This wall closes the rear of a field robot's steel body and carries its sockets and switches. It fits inside a channel 412 mm wide with 2 mm inner corner radii, whose sides rise 268.5 mm above the inner floor. Positions are (across from the middle, up from the inner floor), in mm:

- 17 mm power sockets at (−172, 60), (−150, 94), (−128, 60) and (128, 41)
- 16 mm data socket at (−47, 48)
- 19 mm buttons at (169, 45) and (169, 82)
- 22 mm main switch at (120, 82)
- buzzer with a 14 mm nose at (−189, 128), its M4 screws 15 mm above and below
- 12 mm lead sockets at (20, 225) and (140, 225)

The load is hands pushing plugs and buttons, in rain and mud. The maker builds 100 a year.

A flat plate does this job: 2 mm S235, laser-cut in one pass with every hole. It is the same steel as the channel, so it can be welded in tight all round, and the joint needs no gasket.

The plate is 412 × 268.5 mm. Its two lower corners are rounded to 2 mm to follow the channel's bends, which keeps the weld gap even.

Threaded fittings get holes 0.2 to 0.3 mm over their size. That leaves room for the powder coat, which goes on after welding. The narrowest web is 5.5 mm, between the buzzer's 14.5 mm hole and its screws, and it carries almost nothing. The fittings bring their own nuts or threads, so the wall needs none.

The model, in FreeCAD:

```python
"""Rear wall, seen from outside: x runs to the right from the middle, and y up from the ground. The inner floor lies at y = 187."""

import FreeCAD as App
import Part
from FreeCAD import Vector

DECK_Z = 460
DECK_T = 3
BODY_W = 416
FLOOR_Z = 185
SHEET = 2
RIVET_NUT_HEAD = 1.5
FRAME_Z = DECK_Z - DECK_T - RIVET_NUT_HEAD
FLOOR_TOP, INSIDE_W = FLOOR_Z + SHEET, BODY_W - 2 * SHEET
CLEAR = {3: 3.4, 4: 4.5, 5: 5.5, 6: 6.6, 8: 9, 10: 11}  # clearance holes
OUTLETS, CHARGE_AT = [(-172, 247), (-150, 281), (-128, 247)], (128, 228)  # 12 V, 12 V and 24 V
CAN_AT, POWER_AT, START_AT, SWITCH_AT = (-47, 235), (169, 232), (169, 269), (120, 269)
BUZZER_AT, BUZZER_PITCH, BUZZER_NOSE = (-189, 315), 30, 14
LEAD_SOCKET_Z = 412
LAMP_SOCKET_U = 140
PANEL_Y = 20
SIDES = (-1, 1)

BUZZER_SCREWS = [(BUZZER_AT[0], BUZZER_AT[1] + k * BUZZER_PITCH / 2) for k in SIDES]
holes = [*[(at, 17.2) for at in (*OUTLETS, CHARGE_AT)], (CAN_AT, 16.2), (POWER_AT, 19.2), (START_AT, 19.2), (SWITCH_AT, 22.3), (BUZZER_AT, BUZZER_NOSE + 0.5),
         *[(at, CLEAR[4]) for at in BUZZER_SCREWS], ((LAMP_SOCKET_U, LEAD_SOCKET_Z), 12.2), ((PANEL_Y, LEAD_SOCKET_Z), 12.2)]

w = INSIDE_W / 2
wall = Part.makeBox(INSIDE_W, FRAME_Z - FLOOR_TOP, SHEET, Vector(-w, FLOOR_TOP, 0))
lower_corners = [e for e in wall.Edges
                 if abs(e.CenterOfMass.y - FLOOR_TOP) < 0.01 and abs(e.CenterOfMass.z - SHEET / 2) < 0.01]
wall = wall.makeFillet(SHEET, lower_corners)
for (u, z), d in holes:
    wall = wall.cut(Part.makeCylinder(d / 2, SHEET + 2, Vector(u, z, -1)))

result = wall
Part.show(result)
```
